This is the fixed axle of a robot's hub-motor wheel, held at one end only. All positions are along it from the wheel's middle plane, outward positive.

- Saddle: 16 mm bore from −104 to −66. A plate closes it 6.5 mm above the axis and must stop the axle turning.
- Inner bearing 6203 (17 mm bore): −38 to −26, fixed both ways.
- Stator hub: 20 mm bore, −8 to 14, with a 6 × 6 × 16 key, pushed on from outside and bonded.
- Outer bearing 6202 (15 mm bore): 18 to 29, preloaded by a 1 mm wave washer on its inner side.
- Two leads, 5.2 and 3.2 mm thick, run from the saddle end into the motor between inner bearing and stator.

A kerb puts 690 N on the wheel's middle plane; the motor reacts with 14 N m. Wet, salted paths. 1,200 a year.

Bending at the saddle decides the material. At its outer face the section is a 16 mm shaft with a 9.5 mm bore and a flat, about 308 mm³. The kerb gives 690 × 66 / 308 = 148 MPa, which C45 carries with room to spare.

The two leads need 8.4 mm side by side, hence the 9.5 bore. It runs to −8, 1 mm past the slot for the leads, and its drill point ends at −6.3. The keyway starts at −5, so the shaft is solid under it. A 7 × 16 slot lets the leads out through a 23 mm collar, where there is metal to lose. Both leads turn over the slot's edges, and sharp ones can cut the insulation as the leads are drawn through, so the edges are rounded to 0.5 mm, inside and out. That is why the bore passes the slot: if it ended within it, the inner edges would meet in sharp corners.

That collar also stops the inner bearing on one side and the stator hub on the other; a circlip groove holds the bearing's far side. Diameters step down outward from the collar, so the hub and outer bearing slide on from that end.

The flat is 38.4 long, just over the saddle's length. The axle is turned from both ends and milled, its seats ground 0.016 mm under the model's diameters, then zinc plated in black, 8 µm thick, which brings them to size. Ground to full size, the bearing seats would come out at 17.006 and 15.006, and the bearings would not slide on.

The model, in CadQuery:

```python
"""Axle. Its flat and keyway face +x; the lead slot goes right through."""

from math import radians, tan
import cadquery as cq

TRACK = 390
SLIP = 0.02
SADDLE_X = 110
SADDLE_L = 38
STACK_FROM, STACK_TO = -8, 14
INNER_BEARING, INNER_BEARING_Z = (17, 40, 12), -38  # 6203-2RS
OUTER_BEARING, OUTER_BEARING_Z = (15, 35, 11), 18  # 6202-2RS
AXLE_D, AXLE_BORE, AXLE_FLAT, COLLAR_D, CARRIER_BORE, NECK_D = 16, 9.5, 6.5, 23, 20, 19
FLAT_Z, FLAT_L, AXLE_CHAMFER = SADDLE_X - TRACK / 2, SADDLE_L + 0.4, 0.45
AXLE_END, JOURNAL_FROM = FLAT_Z - SADDLE_L / 2 - 4, -43
CIRCLIP_GROOVE, CIRCLIP_T, WAVE_T = 16.2, 1, 1  # DIN 471 17 x 1
LEAD_SLOT_Z = -17
LEAD_SLOT_L = 16
LEAD_SLOT_W = 7
LEAD_SLOT_EDGE = 0.5  # both leads turn over the slot's edges
KEY = 6
KEY_L = 16
KEY_DEPTH = 3.5
STACK_MID = (STACK_FROM + STACK_TO) / 2


def slope(angle):
    return tan(radians(angle))


OUTER_SEAT_TO = OUTER_BEARING_Z + OUTER_BEARING[2]
INNER_SEAT_TO = INNER_BEARING_Z + INNER_BEARING[2]
AXLE_TIP = OUTER_SEAT_TO + 0.5
CIRCLIP_Z = INNER_BEARING_Z - CIRCLIP_T - 0.1
AXLE_STEPS = [(AXLE_D - SLIP, AXLE_END), (INNER_BEARING[0] - 0.01, JOURNAL_FROM), (COLLAR_D, INNER_SEAT_TO), (CARRIER_BORE - 2 * SLIP, STACK_FROM),
              (NECK_D, STACK_TO), (OUTER_BEARING[0] - 0.01, OUTER_BEARING_Z - WAVE_T)]  # each diameter, and where it starts
AXLE_BORE_TO = LEAD_SLOT_Z + LEAD_SLOT_L / 2 + 1  # past the slot, so that its inner edges can be rounded all the way

profile = [(0, AXLE_END)]
for (diameter, start), stop in zip(AXLE_STEPS, [z for _, z in AXLE_STEPS[1:]] + [AXLE_TIP]):
    profile += [(diameter / 2, start), (diameter / 2, stop)]
profile.append((0, AXLE_TIP))

# Revolving from YZ keeps the seams of the round faces out of the lead slot
axle = cq.Workplane("YZ").polyline(profile).close().revolve(360, (0, 0, 0), (0, 1, 0))
for z in (AXLE_END, JOURNAL_FROM, STACK_TO, AXLE_TIP):
    axle = (
        axle.edges("%CIRCLE")
        .filter(lambda e: abs(e.Center().z - z) < 0.01)
        .sort(lambda e: e.radius())[-1]
        .chamfer(AXLE_CHAMFER)
    )

circlip_groove = (
    cq.Workplane("YZ")
    .moveTo(CIRCLIP_GROOVE / 2, CIRCLIP_Z)
    .rect(CIRCLIP_T, INNER_BEARING_Z - CIRCLIP_Z, centered=False)
    .revolve(360, (0, 0, 0), (0, 1, 0))
)
bore = (
    cq.Workplane("YZ")
    .polyline([
        (0, AXLE_END),
        (AXLE_BORE / 2, AXLE_END),
        (AXLE_BORE / 2, AXLE_BORE_TO),
        (0, AXLE_BORE_TO + AXLE_BORE / 2 * slope(20)),
    ])
    .close()
    .revolve(360, (0, 0, 0), (0, 1, 0))
)
flat = cq.Workplane(origin=(AXLE_FLAT, 0, FLAT_Z)).box(AXLE_D, AXLE_D, FLAT_L, centered=(False, True, True))
lead_slot = (
    cq.Workplane("YZ", origin=(0, 0, LEAD_SLOT_Z))
    .slot2D(LEAD_SLOT_L, LEAD_SLOT_W, 90)
    .extrude(COLLAR_D, both=True)
)
keyway = (
    cq.Workplane("YZ", origin=(CARRIER_BORE / 2 - KEY_DEPTH, 0, STACK_MID))
    .slot2D(KEY_L, KEY, 90)
    .extrude(KEY)
)
axle = axle.cut(circlip_groove).cut(bore).cut(flat).cut(lead_slot).cut(keyway)

# The lead slot opens twice into the bore and twice through the collar
around_slot = cq.selectors.BoxSelector(
    (-COLLAR_D, -LEAD_SLOT_W, LEAD_SLOT_Z - LEAD_SLOT_L / 2),
    (COLLAR_D, LEAD_SLOT_W, LEAD_SLOT_Z + LEAD_SLOT_L / 2),
)
along_slot = cq.selectors.ParallelDirSelector(cq.Vector(1, 0, 0))
axle = axle.edges(around_slot - along_slot).fillet(LEAD_SLOT_EDGE)

result = axle
```
